This is the middle member of the forward crossbeam of a twin-hulled survey boat. It joins the hulls' folding arms, carries the deck's two rails and holds the sounder's hanger. Positions count from the boat's middle, to port and starboard.

- At each end: a socket of 25.2 mm bore, 30 mm deep, its floor at 187 mm. An upright M4 bolt crosses it at 171 mm.
- Rail fittings of 25.2 mm bore at 85 mm each side, each with an upright M4 bolt.
- Sounder hanger of the same bore, 6.5 mm to port, with a level fore-and-aft M4 bolt.
- Hull load: 140 N upward at 425 mm on each side.
- When the sounder grounds going ahead, the hanger twists the member with up to 11 N m.
- Fittings are pushed on from the ends and bonded.
- Salt water and sun; 50 a year.

The sockets fix a round outside and the floors fix the length, so this is a stock tube: 25 x 1.5 mm in 6061-T6, sawn to 374 mm. It slides through every fitting with 0.2 mm for adhesive.

The worst section is at a rail, where 140 N × 0.34 m gives 48 N m. The upright bolt hole lies there in the most stressed fibres. With it the section modulus drops from 614 to about 480 mm³, and the stress is about 100 MPa, well under the alloy's yield.

The hanger's 11 N m puts about 470 N on each wall at its bolt, or 78 MPa of bearing, before the adhesive helps.

Five 4.2 mm holes pass both walls: 16 mm from each end, at both rails and at the hanger. They are close on M4, so the bolts also set each fitting's angle. A jig drills them, and anodising follows so that the hole edges are covered too.

The part in CadQuery (millimetres):

```python
"""Fore cross tube. It runs along z to port from its starboard end, so the boat's middle is at z = 187; x points forward and y down."""

import cadquery as cq

TUBE_D, TUBE_WALL = 25, 1.5  # aluminium
RAIL_Y = 85
BOLT_IN, BOLT_HOLE = 16, 4.2  # from a tube's end to its cross bolt; the close hole clocks the tube
CROSS_FOLD_Y = 200
FLANGE = 13
HANGER_W = 34
LUG_T = 10
STOP_H = 18
WASHER_T = 2.5
HANGER_Y = LUG_T / 2 + WASHER_T - STOP_H + HANGER_W / 2

CROSS_HALF = CROSS_FOLD_Y - FLANGE
LENGTH = 2 * CROSS_HALF

tube = (
    cq.Workplane("XY")
    .circle(TUBE_D / 2)
    .circle(TUBE_D / 2 - TUBE_WALL)
    .extrude(LENGTH)
)

# cross bolts at the ends and the rails, along y
upright_bolts = (
    cq.Workplane("XZ")
    .pushPoints([(0, z) for z in (BOLT_IN, LENGTH - BOLT_IN, CROSS_HALF - RAIL_Y, CROSS_HALF + RAIL_Y)])
    .circle(BOLT_HOLE / 2)
    .extrude(TUBE_D, both=True)
)

# hanger bolt, along x
hanger_bolt = (
    cq.Workplane("YZ")
    .center(0, CROSS_HALF + HANGER_Y)
    .circle(BOLT_HOLE / 2)
    .extrude(TUBE_D, both=True)
)

result = tube.cut(upright_bolts).cut(hanger_bolt)
```
